This is the lower outer wall of a robotic mower's floating shell. Coordinates in mm: ground under the rear axle, nose toward -y, z up.

- It keeps feet from the blades, which sweep 110 round (0, -168.5), 20 to 60 high. Ahead of the axle its edge must hang 45 to 60 high.
- Wheels: 102 radius, outer faces at x ±220. The shell moves 10 sideways.
- Hood above, screwed from below at x ±207: (y, z) = (-300, 169.6), (-215, 176.3), (-135, 182.6); also at (±165, 39, 227).
- Bumper, its lower edge 110 high at the nose, screwed from above at (±44, -410, 111) and (±130, -399, 111).
- Tail panel, screwed from below at (±156, 122, 176).
- Top frame behind the hood, not screwed to this part: their seam passes (±135, 130) in plan, and the skirt stands 0.3 back from it.

All screws are 3.9. Width: 560 at most. A 12.5 kg mower hits trees at 0.37 m/s. Sun, frost, hose. It must be cheap and light. 20,000 a year.

Knocks, frost and price point to PP, as an impact copolymer: the plain homopolymer turns brittle near 0 °C. It dents where stiffer plastics crack, and it weighs about a sixth less than ASA. Black colour shields it from the sun. One moulding with a 3.5 mm wall goes round nose and flanks and over both wheels, 500 mm wide, so the wheels stay within its width when the shell shifts.

The lower edge hangs 52 mm above the ground to 29 mm ahead of the axle and then rises past the wheels. The corner of `HEM` lies at y = -3, which keeps the edge at the axle down to 59 mm, within the allowed 60 mm. With the corner at y = -13 it would rise too soon: it would pass 60 mm 7 mm ahead of the axle and be 65 mm high at the axle. The flanks have sunken panels, framed by a ledge that runs up into the arch. These folds stiffen long walls that would otherwise flap.

Below the bumper the nose is only a low strip, so a 3 mm shelf runs along its inside. It stiffens the strip and carries the four bosses for the bumper. Flat ears, 3 mm thick, reach under the hood's bosses, and two more hang from the arches. Two bosses take the tail panel.

The mould opens upward, with its parting along the lower edge and the upper edges.

The model, in build123d:

```python
"""Skirt."""

import math
from functools import cache
from build123d import *

SUB = Mode.SUBTRACT
SIDES = (1, -1)
DRAFT = 1.0
SHUT_OFF = 5  # degrees from the pull, for a face along which a mould's halves shut on each other
BOSS, PILOT, CLEAR = 9, 3.1, 4.4


def slope(height, angle=DRAFT):
    return abs(height) * math.tan(math.radians(angle))


def outline(points, radius=0.0, grow=0.0, z=0.0):
    """A flat face on an anticlockwise polygon with round corners, grown by grow."""
    points = [Vector(*p) for p in points]
    ways = [(b - a).normalized() for a, b in zip(points, points[1:] + points[:1])]
    runs = []
    for p, a, b in zip(points, ways[-1:] + ways, ways):
        p = p + Vector(a.Y + b.Y, -a.X - b.X) * (grow / (1 + a.dot(b))) + Vector(0, 0, z)
        turn = math.atan2(a.cross(b).Z, a.dot(b))
        r = radius + math.copysign(1, turn) * grow if radius else 0
        leg = r * math.tan(abs(turn) / 2)
        runs.append((p - a * leg, p + (b - a).normalized() * (r / math.cos(turn / 2) - r), p + b * leg))
    lines = [Edge.make_line(a[2], b[0]) for a, b in zip(runs, runs[1:] + runs[:1])]
    return Face(Wire([e for run, line in zip(runs, lines) for e in ([Edge.make_three_point_arc(*run)] if radius else []) + [line]]))


def oblong(width, length, x=0.0, y=0.0):
    return [(x + a * width / 2, y + b * length / 2) for a, b in ((1, -1), (1, 1), (-1, 1), (-1, -1))]


def strip(a, b, width, past=0.0):
    a, b = Vector(*a), Vector(*b)
    way = (b - a).normalized()
    side = Vector(way.Y, -way.X) * (width / 2)
    return [tuple(p)[:2] for p in (a + side, b + way * past + side, b + way * past - side, a - side)]


def block(points, radius, root, tip, grow=0.0, draft=DRAFT):
    """A drafted prism that has its outline at the height root and narrows toward the height tip."""
    return Solid.make_loft([outline(points, radius, g, z).outer_wire() for g, z in ((grow, root), (grow - slope(tip - root, draft), tip))], ruled=True)


def peg(place, root, tip, d, draft=DRAFT):
    """A drafted boss or core pin, d across at its tip."""
    plane = Plane((*place[:2], root), z_dir=(0, 0, tip - root))
    return Solid.make_cone(d / 2 + slope(tip - root, draft), d / 2, abs(tip - root), plane) if draft else Solid.make_cylinder(d / 2, abs(tip - root), plane)


def pin(place, root, tip, d):
    return peg(place, root, tip, d, 0)


def pilot(place, mouth, floor, d=PILOT):
    """The cored hole for a thread-forming screw, d across where the screw grips."""
    return peg(place, mouth, floor, d + 0.1 - 2 * slope(floor - mouth, 0.6), 0.6)


CORNER = 6
HULL = [
    (0, [(35, -443, 40), (110, -433, 40), (170, -413, 40), (211, -398, 40), (233, -367, 40), (237, -330, 40), (237, -290, 40), (237, -235, 40), (238, -160, 40), (238, -85, 40), (235, -35, 40), (226, 40, 40), (204, 112, 40), (177, 163, 40), (115, 179, 40), (35, 185, 40)]),  # foot
    (0, [(35, -442, 102), (110, -432, 102), (169, -412, 101), (210, -397, 99), (231, -363, 103), (234, -328, 138), (234, -312, 158), (234, -304, 159), (234, -286, 160), (233, -235, 164), (233, -160, 170), (231, -85, 176), (225, -35, 178), (215, 40, 165), (202, 112, 84), (175, 162, 82), (114, 178, 82), (35, 184, 82)]),  # chamfer, outer edge
    (0, [(35, -438, 107), (109, -428, 107), (167, -408, 106), (205, -393, 104), (221, -363, 109), (223, -336, 147), (224, -322, 166), (225, -315, 167), (225, -298, 169), (225, -235, 174), (225, -160, 180), (223, -85, 186), (219, -35, 188), (210, 40, 180), (191, 108, 125), (164, 148, 122), (108, 163, 122), (35, 169, 122)]),  # chamfer, inner edge
    (6, [(35, -427, 154), (107, -417, 155), (162, -400, 156), (199, -386, 158), (219, -363, 163), (224, -329, 171), (224, -303, 175), (224, -235, 180), (224, -160, 186), (222, -85, 192), (218, -35, 194), (208, 40, 190), (188, 108, 158), (166, 160, 150), (110, 175, 149), (35, 181, 148)]),  # seam
    (6, [(35, -426, 174), (106, -416, 175), (161, -399, 176), (197, -385, 178), (217, -362, 179), (222, -329, 182), (222, -300, 185), (222, -235, 190), (222, -160, 196), (220, -85, 202), (215, -35, 205), (203, 40, 202), (180, 106, 180), (160, 152, 174), (106, 167, 173), (35, 173, 172)]),  # hood's rim
    (5, [(35, -420, 182), (104, -410, 183), (157, -394, 184), (192, -380, 186), (211, -358, 187), (216, -322, 190), (214, -272, 195), (176, -200, 227), (168, -160, 233), (162, -85, 238), (156, -35, 239), (146, 40, 237), (146, 104, 209), (136, 143, 195), (98, 157, 194), (33, 163, 193)]),  # scoop, outer edge
    (12, [(35, -409, 193), (101, -400, 194), (152, -384, 195), (184, -371, 196), (202, -351, 198), (208, -320, 200), (209, -282, 204), (173, -209, 235), (163, -162, 239), (157, -85, 242), (151, -35, 242), (140, 40, 241), (130, 102, 223), (119, 137, 212), (90, 148, 211), (31, 153, 211)]),  # scoop, inner edge
    (20, [(33, -386, 211), (94, -377, 212), (139, -362, 213), (166, -349, 215), (181, -332, 217), (187, -306, 219), (187, -273, 224), (164, -218, 238), (155, -163, 242), (149, -85, 245), (143, -35, 245), (131, 40, 244), (116, 98, 233), (104, 130, 227), (78, 140, 227), (29, 144, 227)]),  # shoulder
    (2, [(30, -346, 233), (83, -338, 233), (117, -326, 234), (137, -313, 235), (147, -298, 236), (149, -280, 238), (149, -258, 240), (146, -220, 242), (138, -165, 245), (135, -85, 247), (127, -35, 247), (114, 40, 246), (104, 94, 241), (93, 124, 238), (70, 133, 238), (27, 136, 238)]),  # foot of the frame
    (3, [(28, -334, 241), (79, -327, 241), (110, -316, 242), (128, -305, 243), (137, -292, 244), (139, -275, 245), (139, -255, 247), (135, -218, 250), (126, -165, 254), (124, -80, 256), (102, -40, 257), (99, 40, 255), (93, 91, 252), (82, 115, 251), (61, 122, 252), (25, 125, 253)]),  # crest, outer edge
    (3, [(25, -268, 249), (60, -267, 249), (82, -263, 250), (98, -259, 250), (108, -251, 251), (112, -241, 251), (114, -230, 251), (116, -205, 253), (116, -162, 255), (115, -82, 256), (93, -42, 257), (89, 40, 256), (84, 89, 254), (75, 108, 253), (57, 114, 253), (24, 116, 254)]),  # crest, inner edge
    (3, [(23, -253, 242), (52, -252, 242), (70, -250, 242), (81, -247, 242), (87, -241, 242), (89, -233, 242), (90, -224, 242), (92, -200, 241), (97, -158, 240), (98, -88, 240), (70, -48, 243), (67, 40, 243), (64, 85, 243), (59, 102, 243), (48, 107, 243), (22, 109, 243)]),  # lip of the opening
    (0, [(23, -252, 226), (52, -251, 226), (70, -249, 226), (80, -246, 226), (86, -240, 226), (88, -233, 226), (89, -224, 226), (91, -200, 226), (96, -158, 226), (97, -88, 226), (69, -48, 226), (66, 40, 226), (63, 85, 226), (58, 101, 226), (48, 106, 226), (22, 108, 226)]),
]
FLANK = [
    (0, [(219, -378, 35), (240, -356, 35), (245, -270, 35), (249, -160, 35), (250, -106, 35), (250, -92, 35), (250, -80, 35), (250, -48, 35), (250, 0, 35), (250, 50, 35), (250, 86, 35), (250, 104, 35), (250, 175, 35)]),  # foot
    (4, [(218, -378, 81), (239, -356, 82), (244, -270, 86), (248, -160, 90), (249, -106, 94), (248, -92, 126), (247, -83, 166), (247, -48, 193), (247, 0, 199), (247, 50, 186), (247, 87, 156), (248, 104, 110), (249, 175, 70)]),  # edge of the flat face
    (0, [(217, -378, 90), (238, -356, 91), (243, -270, 95), (247, -160, 102), (248, -116, 103), (245, -104, 134), (240, -96, 177), (235, -58, 214), (231, 0, 229), (230, 63, 216), (232, 111, 178), (234, 128, 115), (235, 175, 78)]),  # arch crease
    (0, [(214, -378, 93), (235, -356, 94), (240, -270, 98), (244, -160, 104), (243, -119, 105), (239, -110, 136), (234, -101, 180), (231, -59, 216), (227, 0, 231), (226, 64, 219), (228, 114, 180), (230, 131, 116), (231, 175, 79)]),  # foot of the arch
    (0, [(211, -378, 96), (232, -356, 97), (237, -270, 101), (241, -160, 106), (241, -123, 107), (238, -115, 138), (232, -105, 182), (227, -60, 218), (223, 0, 233), (222, 65, 221), (224, 116, 182), (226, 134, 117), (227, 175, 80)]),  # the panel's rear border
    (20, [(201, -378, 105), (222, -356, 106), (227, -270, 110), (231, -160, 113), (230, -131, 113), (226, -123, 143), (218, -109, 189), (207, -62, 224), (197, 0, 246), (191, 74, 239), (194, 136, 198), (198, 154, 120), (198, 175, 84)]),
    (20, [(187, -378, 109), (205, -356, 111), (214, -270, 116), (216, -160, 121), (216, -136, 121), (208, -125, 149), (194, -104, 196), (174, -58, 232), (160, 4, 251), (154, 82, 247), (158, 149, 206), (162, 164, 124), (162, 175, 88)]),  # crown
    (0, [(100, -378, 109), (100, -356, 111), (100, -270, 116), (100, -160, 121), (100, -136, 121), (100, -125, 149), (100, -102, 196), (100, -56, 226), (100, 4, 240), (100, 84, 238), (100, 148, 203), (100, 162, 124), (100, 175, 88)]),
    (0, [(100, -378, 35), (100, -356, 35), (100, -270, 35), (100, -160, 35), (100, -136, 35), (100, -125, 35), (100, -102, 35), (100, -56, 35), (100, 4, 35), (100, 84, 35), (100, 148, 35), (100, 162, 35), (100, 175, 35)]),
]


def spline(points):
    spans = len(points) - 3
    return Edge.make_bspline(points, [0] * 3 + list(range(spans + 1)) + [spans] * 3, 3)


def set_in(lines, depth):
    """The same lines moved into the body by depth, mitred where two bands meet; the first and last keep their height."""
    moved = []
    for j, line in enumerate(lines):
        row = []
        for i, p in enumerate(line):
            along = line[min(i + 1, len(line) - 1)] - line[max(i - 1, 0)]
            normals = [along.cross(lines[k + 1][i] - lines[k][i]).normalized() for k in (j - 1, j) if 0 <= k < len(lines) - 1]
            move = (normals[0] + normals[-1]) * (depth / (1 + normals[0].dot(normals[-1])))
            row.append(p - Vector(move.X, move.Y, move.Z if len(normals) == 2 else 0))
        moved.append(row)
    return moved


def bands(lines, blends, finish, runs=(slice(None),)):
    """Faces from line to line, with a blend at each inner line. finish completes a line's control points; runs: its smooth stretches."""
    def wire(row):
        return Wire([spline(finish(row)[run]) for run in runs])
    faces, last = [], wire(lines[0])
    for before, line, after, size in zip(lines, lines[1:], lines[2:], blends[1:]):
        legs = [min(size, 0.42 * (a - p).length, 0.42 * (b - p).length) for a, p, b in zip(before, line, after)]
        start, end = ([p + (q - p).normalized() * leg for p, q, leg in zip(line, other, legs)] for other in (before, after))
        first, following = wire(start if size else line), wire(end if size else line)
        faces += Shell.make_loft([last, first], ruled=True).faces()
        if size:
            faces += Shell.make_loft([first, wire([(a + p * 2 + b) / 4 for a, p, b in zip(start, line, end)]), following]).faces()
        last = following
    return faces + Shell.make_loft([last, wire(lines[-1])], ruled=True).faces()


def closed(faces, *planes):
    """The solid inside the faces and a flat cap in each plane (axis, place)."""
    edges = Shell(faces).edges()
    caps = [Face(Wire([e for e in edges if all(abs(tuple(e @ t)[axis] - at) < 1e-4 for t in (0, 0.3, 0.7, 1))])) for axis, at in planes]
    return Solid(Shell(faces + caps))


def cornered(row):
    """A smooth line of the hull with a control point on it at the corner, and one to each side."""
    if len(row) > len(HULL[0][1]):
        return row
    a, p, b = (Vector(q) for q in row[CORNER - 2:CORNER + 1])
    return [*row[:CORNER - 1], (a + p * 2) / 3, (a + p * 4 + b) / 6, (p * 2 + b) / 3, *row[CORNER:]]


def ring_body(table, depth=0.0, past=0.0, **more):
    """A body that is symmetric about x = 0, from rings of control points; depth sets it in, past lowers its first ring."""
    lines = set_in([[Vector(p) for p in row] for _, row in table], depth)
    lines[0] = [p - Vector(0, 0, past) for p in lines[0]]
    half = bands(lines, [size for size, _ in table], lambda row: [Vector(0, row[0].Y, row[0].Z), *row, Vector(0, row[-1].Y, row[-1].Z)], **more)
    return closed(half + [f.mirror(Plane.YZ) for f in half], (2, lines[0][0].Z), (2, lines[-1][0].Z))


@cache
def hull(depth=0.0):
    table = HULL[:-1] + [(0, [(x, y, z - depth) for x, y, z in HULL[-1][1]])]
    return ring_body([(size, cornered(row)) for size, row in table], depth, depth, runs=(slice(CORNER + 2), slice(CORNER + 1, None)))


@cache
def flank(depth=0.0):
    lines = set_in([[Vector(p) for p in row] for _, row in FLANK], depth)
    ends = FLANK[0][1][0][1] + depth, FLANK[0][1][-1][1] - depth
    for k in (0, -1):
        lines[k] = [p - Vector(0, 0, depth) for p in lines[k]]
    faces = bands(lines + lines[:1], [size for size, _ in FLANK] + [0], lambda row: [Vector(row[0].X, ends[0], row[0].Z), *row[1:-1], Vector(row[-1].X, ends[1], row[-1].Z)])
    return closed(faces, (1, ends[0]), (1, ends[1]))


@cache
def skin(depth=0.0):
    return hull(depth).fuse(flank(depth), flank(depth).mirror(Plane.YZ))


WALL, GAP, SEAM_GAP = 3.5, 0.3, 1.4  # each piece stands GAP back from a seam; the hood has a shadow gap under it
SEAM_NOSE, SEAM_SLOPE = (-422, 162), 0.079  # the hood's lower edge, (y, z), rises toward the tail
HEM = [(-480, 52), (-3, 52), (107, 169), (142, 185), (220, 217)]  # (y, z): the skirt's lower edge, on to the top frame's
HEM_ROUND = 60
BUMPER_EDGE = [(-480, 109.3), (-376, 110.8), (-317, 180)]
BUMPER_ROUND = 40
ARCH_SEAM = [[(0, -470), (262, -470)], [(262, -470), (262, -112)], [(262, -112), (226, -112)], [(226, -112), (223, -97), (216, -80), (211, -52), (203, 0), (186, 45), (164, 82), (138, 108), (100, 122)], [(100, 122), (0, 122)]]
TONGUE = [[(0, -377), (25, -376), (50, -373)], [(50, -373), (57, -371), (62, -366)], [(62, -366), (68, -357), (73, -345)]]
TRIM_SIDE = [(73, -345), (108, -333), (137, -317), (151, -293), (154, -250), (154, -191)]
FRAME_SEAM = [*TONGUE, TRIM_SIDE, [(154, -191), (143, -166)],
              [(143, -166), (141, -100), (135, -38), (123, 30), (112, 85), (114, 112), (135, 130), (176, 143)], [(176, 143), (200, 200)], [(200, 200), (0, 200)]]
OPENING = [[(0, -262), (80, -262)], [(80, -262), (104, -240)], [(104, -240), (108, -70)], [(108, -70), (76, 108)], [(76, 108), (60, 116)], [(60, 116), (0, 116)]]
LIP_FOOT = 233


def seam_z(y):
    return SEAM_NOSE[1] + SEAM_SLOPE * (y - SEAM_NOSE[0])


def plan_line(runs, grow, z):
    """An outline that is symmetric about x = 0, grown by grow."""
    points = [Vector(p) for p in [runs[0][0]] + [p for run in runs for p in run[1:]]]
    sides = [Vector((b - a).Y, -(b - a).X).normalized() for a, b in zip(points, points[1:])]
    sides = [Vector(-sides[0].X, sides[0].Y), *sides, Vector(-sides[-1].X, sides[-1].Y)]
    points = [p + (a + b) * (grow / (1 + a.dot(b))) for p, a, b in zip(points, sides, sides[1:])]
    edges, k = [], 0
    for run in runs:
        left = points[k:k + len(run)]
        right = [Vector(-p.X, p.Y) for p in left[::-1]]
        for part in [right[:-1] + left[1:]] if run[0][0] == 0 else [left[:-1] + right[1:]] if run[-1][0] == 0 else [left, right]:
            edges.append(Edge.make_spline(part) if len(part) > 2 else Edge.make_line(*part))
        k += len(run) - 1
    return Wire(edges).moved(Pos(0, 0, z))


def plan(runs, grow=0.0, low=0.0, high=300.0):
    """An upright prism on such an outline."""
    return Solid.extrude(Face(plan_line(runs, grow, low)), (0, 0, high - low))


def across(points, rounds=(), shift=(0, 0), half=300):
    """A prism along x on a side profile (y, z); rounds: (corner, radius)."""
    face = Face(Wire.make_polygon([(-half, y + shift[0], z + shift[1]) for y, z in points]))
    for corner, radius in rounds:
        face = face.fillet_2d(radius, [face.vertices().sort_by_distance((-half, *points[corner]))[0]])
    return Solid.extrude(face, (2 * half, 0, 0))


def under_hem(rise=0.0):
    return across(HEM + [(HEM[-1][0], 0), (HEM[0][0], 0)], [(1, HEM_ROUND)], (0, rise))


def over_seam(rise=0.0):
    return across([(y, seam_z(y)) for y in (-490, 230)] + [(230, 310), (-490, 310)], shift=(0, rise), half=310)


def bumper_zone(grow=0.0):
    return across(BUMPER_EDGE + [(BUMPER_EDGE[0][0], BUMPER_EDGE[-1][1])], [(1, BUMPER_ROUND)], (grow, -grow))


@cache
def shell_wall():
    """The whole shell as one wall, before it is divided."""
    return skin().cut(under_hem(), plan(OPENING, low=210, high=LIP_FOOT)) - skin(WALL)


EAR, EAR_WIDTH = 3, 14
SKIRT_EARS = [(207, y, seam_z(y - EAR_WIDTH / 2) - SEAM_GAP - 0.1, 240, y) for y in (-300, -215, -135)]
ARCH_EARS = [(165, 39, 227, 188, 48)]
TAIL_SIDE_EARS = [(156, 122, 176, 156, 168)]
NOSE_EARS = [(44, -410, 114, 44, -438), (130, -399, 114, 130, -424)]  # the bumper's foot is screwed from above onto a shelf in the skirt's nose
SHELF_TOP, SHELF = 109.4, [[(0, -417), (60, -413), (110, -404), (160, -392), (205, -380)], [(205, -380), (240, -380)], [(240, -380), (240, -300)], [(240, -300), (0, -300)]]  # its inner edge
GATE_RELIEF = (10, 7, 0.8)  # a hollow under a neighbour's gate


def mirrored(ears):
    return [(side * x, y, z, side * u, v) for side in SIDES for x, y, z, u, v in ears]


def into_wall(*solids):
    """The solids, cut off in the middle of the shell's wall."""
    return Compound(list(solids)).intersect(skin(WALL / 2)).solids()


def bosses(ears):
    return [peg(ear, 262, ear[2], BOSS - 0.6, 0.7) for ear in mirrored(ears)]


def pilots(ears):
    """Each boss is cored up to the wall."""
    ceilings = [max(p.Z for p, _ in skin(WALL).find_intersection_points(Axis(ear[:3], (0, 0, 1)))) for ear in ears]
    return [pilot((side * x, y), z, max(ceiling, z + 11.5)) for side in SIDES for (x, y, z, _, _), ceiling in zip(ears, ceilings)]


def ear_outline(ear):
    return strip(ear[3:], ear[:2], EAR_WIDTH, EAR_WIDTH / 2)


def over_ears(ears):
    """The room over each ear, which widens upward."""
    return [block(ear_outline(ear), 2, ear[2], 290, 0, -SHUT_OFF) for ear in mirrored(ears)]


def hung_ears(ears, neighbour):
    """Ears that hang on a short leg from a piece's edge and reach under its neighbour."""
    plates = [block(ear_outline(ear), 2, ear[2], ear[2] - EAR, draft=0) for ear in mirrored(ears)]
    legs = Compound(over_ears(ears)) - neighbour
    return plates + into_wall(*legs.solids())


def ear_holes(ears):
    return [pin(ear, ear[2] - EAR, ear[2], CLEAR) for ear in mirrored(ears)]


def flat_ears(ears):
    return into_wall(*[block(ear_outline(ear), 0, ear[2], ear[2] - EAR, draft=0) for ear in mirrored(ears)])


def nose_shelf(top=SHELF_TOP):
    """The shelf that stiffens the skirt's nose, before it is cut off in the wall."""
    tabs = [block(strip(ear[3:], ear[:2], EAR_WIDTH, EAR_WIDTH / 2), 4, SHELF_TOP - EAR, top, draft=0) for ear in mirrored(NOSE_EARS)]
    return (block(oblong(440, 70, 0, -416), 0, SHELF_TOP - EAR, top, draft=0) - plan(SHELF)).fuse(*tabs)


def nose_pilots():
    return [pilot(ear, ear[2] - EAR, ear[2] - EAR - 11.5) for ear in mirrored(NOSE_EARS)]


def gate_relief(y, face):
    return block(oblong(*GATE_RELIEF[:2], 0, y), 1.5, face + 1, face - GATE_RELIEF[2], draft=10)


def bumper_gate_relief():
    return gate_relief(-432.5, SHELF_TOP)


def hood_zone(grow):
    return plan(ARCH_SEAM, grow)


def frame_zone(grow):
    return plan(FRAME_SEAM, grow, 170)


with BuildPart() as skirt:
    add(shell_wall())
    add(hood_zone(GAP) & over_seam(-SEAM_GAP), mode=SUB)
    add([bumper_zone(GAP), frame_zone(GAP)], mode=SUB)
    add(flat_ears(SKIRT_EARS) + hung_ears(ARCH_EARS, hood_zone(GAP)))
    add(into_wall(nose_shelf(), *bosses(TAIL_SIDE_EARS)))
    add([peg(ear, SHELF_TOP - 1, tip, BOSS - 0.6) for ear in mirrored(NOSE_EARS) for tip in (ear[2] - EAR, ear[2] - EAR - 14)])
    add(ear_holes(SKIRT_EARS + ARCH_EARS) + pilots(TAIL_SIDE_EARS) + nose_pilots() + [bumper_gate_relief()], mode=SUB)

result = skirt.part
```
